Four sprung screws press a processor cooler down through this plate, 93 N each, onto a copper plate that rests on a 58.5 x 75.4 mm processor. Measured from the plate's centre, the screws' 5 mm shanks stand at (±32.6, -53) and (±23, 53), with 10 mm washers above and 9 mm clips, 0.7 mm thick, below; a pump body's skirt of 54.8 x 76.8 mm with 8.4 mm corners passes through the middle. M2 screws come up through the copper at x 0, ±14.3, y ±44.8 and x ±30.8, y 0, ±24, while countersunk M2.5 screws enter from below at (±32.3, ±37.3). The body's seal groove has its floor 3.5 mm under the plate's top face, and a 2 mm O-ring between that floor and the copper needs 25% squeeze. The space on the server board is 92 x 130 mm.

The O-ring fixes the thickness: 25% squeeze leaves 1.5 mm, and 3.5 + 1.5 = 5 mm. I cut the plate by laser from thicker 6061-T6 sheet and face both sides to 5 ±0.03 mm, which moves the squeeze by only 1.5 points.

If the processor pushes back evenly, the two screws at each end bend the plate's middle with 186 x (53 - 37.7 / 2) = 6,350 N·mm. The two strips beside the window, 9.4 x 5 mm at the side screw holes, then see about 81 MPa, well under this alloy's yield.

The window clears the skirt by 0.4 mm all round. Four equal slots, 5.6 mm wide, run from x 23 to 32.6, so each takes a front or a rear screw and the plate fits either way round. Reliefs 1.2 mm deep under the corners take the clips, which then lie 0.5 mm above the underside while the screws are loose. The plate is 79.2 x 118 mm and anodised black.

CAD program (CadQuery, mm):

```python
"""Mounting plate."""

import cadquery as cq

PLATE_W, PLATE_L, PLATE_T, PLATE_R = 79.2, 118, 5, 1
RELIEF, RELIEF_X, RELIEF_Y, RELIEF_R = 1.2, 16, 45.7, 5.5
MOUNT_Y, FRONT_X, SLOT_W = 53, 32.6, 5.6
REAR_X = 23  # the socket's rear studs stand closer together
WINDOW_PLAY = 0.4  # round the body's skirt
BOX_W = 71.6
BOX_L = 81.6
CORNER_INSET = 3.5
CORNERS = [(i * (BOX_W / 2 - CORNER_INSET), j * (BOX_L / 2 - CORNER_INSET)) for i, j in ((-1, -1), (1, -1), (1, 1), (-1, 1))]
CLEAR_D = 2.9
SINK_D = 5.5
BASE_SCREW_D = 2
BASE_CLEAR_D = 2.4
BOSS_Y = 44.8
BOSS_PITCH = 14.3
SKIRT = 4.4
ROOM_W = 46
ROOM_L = 68
ROOM_R = 4
SIDE_PITCH = 24
SIDE_X = ROOM_W / 2 + SKIRT + WINDOW_PLAY + 1.5 * BASE_SCREW_D  # clear of the mounting plate's window
END_SCREWS = [(i * BOSS_PITCH, j * BOSS_Y) for j in (-1, 1) for i in (-1, 0, 1)]
SIDE_SCREWS = [(i * SIDE_X, j * SIDE_PITCH) for i in (-1, 1) for j in (-1, 0, 1)]
BASE_SCREWS = END_SCREWS + SIDE_SCREWS


def room_block(grow=0):
    return (
        cq.Workplane("XY")
        .rect(ROOM_W + 2 * grow, ROOM_L + 2 * grow)
        .extrude(-PLATE_T)
        .edges("|Z")
        .fillet(ROOM_R + grow)
    )


def mounting_plate_blank():
    slots = (
        cq.Workplane("XY")
        .rarray(FRONT_X + REAR_X, 2 * MOUNT_Y, 2, 2)
        .slot2D(FRONT_X - REAR_X + SLOT_W, SLOT_W)
        .extrude(-PLATE_T)
    )
    return (
        cq.Workplane("XY")
        .rect(PLATE_W, PLATE_L)
        .extrude(-PLATE_T)
        .edges("|Z")
        .fillet(PLATE_R)
        .cut(room_block(SKIRT + WINDOW_PLAY))
        .cut(slots)
    )


# corner reliefs: room for the clips
reliefs = (
    cq.Workplane("XY", origin=(0, 0, -PLATE_T))
    .rarray(PLATE_W, PLATE_L, 2, 2)
    .rect(PLATE_W - 2 * RELIEF_X, PLATE_L - 2 * RELIEF_Y)
    .extrude(RELIEF)
    .edges("|Z")
    .fillet(RELIEF_R)
)

underside = cq.Workplane(cq.Plane(origin=(0, 0, -PLATE_T), xDir=(1, 0, 0), normal=(0, 0, -1)))
plate = (
    mounting_plate_blank()
    .cut(reliefs)
    .copyWorkplane(underside)
    .pushPoints(BASE_SCREWS)
    .hole(BASE_CLEAR_D)
    .copyWorkplane(underside)
    .pushPoints(CORNERS)
    .cskHole(CLEAR_D, SINK_D, 90)
)

result = plate
```
